In a fan motor with an outer rotor, this part closes the magnet's flux on the outside and passes the torque on to a plastic hub. Heights z are in mm from the fan's outlet face.

- Magnet ring: four poles, 18.75 mm outside, z 8.8 to 19.3, glued in. Flux about 31 µWb a pole.
- Hub: moulded round this part, 22 mm outside; leave it at least 0.6 mm of wall. It must take 5 mN m without slipping.
- The hub's plastic must pass inward through the inlet end, beside fixed coils that reach radius 7.3 and z 21.5.
- A fixed wall ends at z 6.8; keep 0.5 mm from it even when the rotor is pushed 0.3 mm toward it.
- Leave a ledge of 0.8 mm or more beyond the magnet's lower end for balancing putty.
- Speed 18,000 rpm, dry indoor air, 500,000 a year.

The part must carry flux and be thin, round and cheap to repeat, so it is a cup drawn from soft DC01 steel sheet, then pierced, trimmed and zinc plated.

The wall is 0.8 mm. Half a pole's flux passes through it: 15.5 µWb / (0.8 x 14 mm) = 1.4 T before leakage, which is short of saturation. The cup is 20.4 mm outside, so the hub keeps 0.8 mm of plastic, and 18.8 mm inside, which leaves 0.025 mm a side for the magnet's glue.

The rim lies at z 7.8. That gives a 1 mm ledge for putty and leaves 0.7 mm to the fixed wall when the rotor is pushed in. The bend at the closed end has an inner radius of 1.6 mm, twice the sheet, so that it draws without tearing.

The opening is pierced after drawing, with twelve flats 16.6 mm across. It clears the coils, and the plastic that lines it can't turn in it.

The part in CadQuery (millimetres):

```python
"""Yoke."""

import cadquery as cq

DEPTH = 28
RIM_Z, YOKE_TOP, YOKE_D, YOKE_T, YOKE_BEND = 7.8, 22, 20.4, 0.8, 1.6
YOKE_HOLE_R, YOKE_FLATS = 8.6, 12  # the hub is moulded round the yoke's lip, whose flats drive it
UNDER_YOKE = YOKE_TOP - YOKE_T


def cup(d, top, corner, rim=RIM_Z):
    return (
        cq.Workplane("XY", origin=(0, 0, rim))
        .circle(d / 2)
        .extrude(top - rim)
        .faces(">Z")
        .edges()
        .fillet(corner)
    )


yoke = (
    cup(YOKE_D, YOKE_TOP, YOKE_BEND + YOKE_T)
    .cut(cup(YOKE_D - 2 * YOKE_T, UNDER_YOKE, YOKE_BEND))
    .cut(cq.Workplane("XY").polygon(YOKE_FLATS, 2 * YOKE_HOLE_R).extrude(DEPTH))
)

result = yoke
```
